- Leads dirty water from a robot's recovery tank rearward, over an open battery bay. Nothing may leak there.
- Datum: the centre of the front joint, a polyethylene elbow of 40 mm outside and 34 mm inside that points level to the rear.
- Rear joint: a polyethylene hose tail, 40 mm outside and 30 mm inside, 268 mm behind and 64 mm higher, also level.
- A snap clip for 40 mm pipe holds it 102 mm behind the datum, at the datum's height.
- The tank's underside is 31 mm above the datum as far as 142 mm back, and then rises at 46°.
- From 249 mm back, a ledge reaches about 36 mm above the datum.
- The tank's gutter floor is 50 mm above the datum.
- Water with grit and detergent; 300 a year.

Over a battery I want no seals or hose clips that can work loose. The pipe is therefore polyethylene like both its neighbours, and is butt-fused to them, which makes one piece of the three. I take standard 40 mm pipe with a 3 mm wall, bend it warm over a former, and plane its ends. The hose tail's wall is 5 mm against the pipe's 3, and butt fusion needs equal walls: with its 30 mm bore right to the end, 2 mm of the tail's wall would meet nothing. I therefore ask the tail's designer to have it bored out to 34 mm over its first 5 mm, before the two are fused. That leaves 3 mm of wall on both sides of the joint, and the pipe keeps its plain end.

It runs level under the tank and through the clip, climbs at 38° where the tank's underside rises, and levels out over the ledge with about 8 mm to spare. Both bends have a radius of 60 mm, wide enough for grit to pass.

The highest point of the pipe's floor is 47 mm above the datum, 3 mm below the gutter. The hose tail's narrower bore has its floor at 49 mm, so on a level floor the tank still empties, but with only 1 mm to spare. The low run doesn't: about 0.2 litres stay in it, and need a rinse with clean water.

The part in build123d (millimetres):

```python
"""Drain pipe. Carries the dirty water over the battery bay; its highest floor lies 3 under the gutter's.

The origin is the robot's, on the ground: the front joint's centre lies at (66, -152, 562), with y to the rear and z up.
"""

import math
from build123d import *

SEAM_HIGH = 593
PIPE_D = 40
DRAIN_AT = (66, -212)
DRAIN_WALL = 3
ELBOW_DROP = 31
ELBOW_TAIL = 60
DRAIN_KNEE_Y = -8
DRAIN_RISE = 38
DRAIN_R = 60
DRAIN_END = (116, 626)
DRAIN_Z = SEAM_HIGH - ELBOW_DROP
DRAIN_PATH = [(DRAIN_AT[0], *p) for p in ((DRAIN_AT[1] + ELBOW_TAIL, DRAIN_Z), (DRAIN_KNEE_Y, DRAIN_Z),
                                          (DRAIN_KNEE_Y + (DRAIN_END[1] - DRAIN_Z) / math.tan(math.radians(DRAIN_RISE)), DRAIN_END[1]), DRAIN_END)]
corners = DRAIN_PATH
radius = DRAIN_R
d = PIPE_D
inside = PIPE_D - 2 * DRAIN_WALL

with BuildPart() as tube:
    with BuildLine():
        FilletPolyline(corners, radius=radius)
    with BuildSketch(Plane(corners[0], x_dir=(1, 0, 0), z_dir=Vector(corners[1]) - Vector(corners[0]))):
        Circle(d / 2)
        Circle(inside / 2, mode=Mode.SUBTRACT)
    sweep()

result = tube.part
```
